A robot's torso frame has two upright cheek plates, 2 mm thick, with inner faces 50 mm apart. On their own they would sway sideways like two rulers. A member is needed to join them near their front edges.

- Heights are from the floor, depths from the robot's upright axis, forward negative.
- Each cheek has three 3.4 mm holes at depth -20, heights 361, 398 and 434, for M3 screws from outside. Nobody can hold a nut inside.
- Someone may push the shoulders sideways with up to 50 N.
- A 6.5 mm cable runs forward on the centreline at height 392, in a rubber grommet for a 12 mm hole in a 2 mm wall.
- A fixed 40 mm tube on the axis ends at height 350, and a crossbeam begins at 459. Stay between them.
- Indoors, 30 a year.

A sideways push racks the two cheeks like a leaning picture frame. A flat web resists that in shear: over 102 mm of height and a 50 mm spacing, 50 N puts 50 x 102 / 50 = 102 N along each cheek. I cut it by laser from 2 mm 5052-H32 sheet and bend two flanges, making a channel 50 mm wide, 16 mm deep and 102 mm tall. This alloy bends cleanly at the 2 mm inside radius.

The height, 353 to 455, uses nearly all the room between tube and crossbeam, and so spreads the screws widely. Three a side take about 34 N each.

The flanges have 4.2 mm holes for self-clinching M3 nuts, since no spanner reaches inside. They are drilled after bending, so that bend error doesn't shift them against the cheeks. A 12.1 mm port in the web takes the cable's grommet.

The model, in FreeCAD:

```python
"""Torso web. A channel between the cheeks' front edges: it takes the side loads of arms and head. The trunk cable passes through it."""

import FreeCAD as App
import Part
from FreeCAD import Vector

PLATE = 2
CLINCH_D = 4.2
SPINE_GAP = 50
WEB_Y, WEB_Z, WEB_SCREW_Y, WEB_SCREW_Z, WEB_PORT = (-30, -14), (353, 455), -20, (361, 398, 434), (12.1, 392)


def block(half, front, back, r):
    """A block over the web's height, with its two upright front edges rounded."""
    z0, z1 = WEB_Z
    box = Part.makeBox(2 * half, back - front, z1 - z0, Vector(-half, front, z0))
    edges = [e for e in box.Edges
             if abs(e.CenterOfMass.y - front) < 0.01 and abs(abs(e.CenterOfMass.x) - half) < 0.01
             and abs(e.CenterOfMass.z - (z0 + z1) / 2) < 0.01]
    return box.makeFillet(r, edges)


WEB_SCREWS = [(WEB_SCREW_Y, z) for z in WEB_SCREW_Z]

half, (front, back) = SPINE_GAP / 2, WEB_Y
web = block(half, front, back, 2 * PLATE).cut(block(half - PLATE, front + PLATE, back, PLATE))

port = Part.makeCylinder(WEB_PORT[0] / 2, PLATE, Vector(0, front, WEB_PORT[1]), Vector(0, 1, 0))
screws = [Part.makeCylinder(CLINCH_D / 2, SPINE_GAP, Vector(-half, y, z), Vector(1, 0, 0)) for y, z in WEB_SCREWS]
for hole in [port] + screws:
    web = web.cut(hole)

result = web
Part.show(result)
```
